A vacuum oven's glass pane floats on its door, so that it can lie flat on the gasket. A holder at each corner ties it to the door: four per oven, 1600 a year.

- Pane: 350 mm square, 12 mm thick, 3.5 kg, upright, up to about 200 °C. Each corner has a round notch of 9.1 mm radius, centred 3 mm inside both edges.
- A screw stands on the door at the notch's centre. Its shoulder is 6 mm thick and 16 mm long, under a head of 10 mm.
- A spring, 10 mm outside, sits round the shoulder and pushes the pane away from the door with 20 N. It needs 9.5 mm of length at rest.
- At rest the pane's near face is 4.5 mm from the door. From there it must move 2.5 mm towards the door and 3.5 mm away, and stop at both ends without glass touching metal.
- No lubricant.

Glass must not meet metal, and the holder has to slide dry on a hot screw. PTFE does both: it is soft against the pane, slips without grease and stands 200 °C. The shape is round throughout, so it is turned.

It is a spool, 16 mm long. The 17 mm core fits the notch with 0.6 mm of play, and the 28 mm rims overlap the glass by about 5 mm. The groove is 12.4 mm wide, so a 12 mm pane slips in at the corner.

The depths set the travel. The rim towards the door is 2 mm thick, which leaves 2.5 mm before it touches the door. From the other end a pocket is 6 mm deep, so its floor lies 10 mm from the door end and meets the screw's head after 16 − 2.5 − 10 = 3.5 mm. The spring's pocket is 7 mm deep, which gives the spring its 9.5 mm.

Between the pockets a 3 mm web with a 6.3 mm bore slides on the shoulder. The two lower holders carry the pane, about 17 N each, or 17 / (6 × 3) ≈ 1 MPa on the web.

The part in build123d (millimetres):

```python
"""Retainer."""

from build123d import *

CUT = Mode.SUBTRACT
PANE_T = 12
SPOOL_D, SPOOL_CORE, SPOOL_LIP, SPOOL_POCKET, SPOOL_BORE, SPRING_SEAT, HEAD_SEAT = 28, 17, 2, 11, 6.3, 7, 10
SPOOL_LONG = PANE_T + 2 * SPOOL_LIP
SPOOL_GROOVE = PANE_T + 0.4


def rod(d, start, end, mode=Mode.ADD):
    with Locations((0, 0, (start + end) / 2)):
        Cylinder(d / 2, abs(end - start), mode=mode)


with BuildPart() as spool:
    rod(SPOOL_CORE, 0, SPOOL_LONG)
    rod(SPOOL_D, 0, SPOOL_LIP)
    rod(SPOOL_D, SPOOL_LIP + SPOOL_GROOVE, SPOOL_LONG)
    rod(SPOOL_BORE, 0, SPOOL_LONG, CUT)
    rod(SPOOL_POCKET, 0, SPRING_SEAT, CUT)
    rod(SPOOL_POCKET, HEAD_SEAT, SPOOL_LONG, CUT)

result = spool.part
```
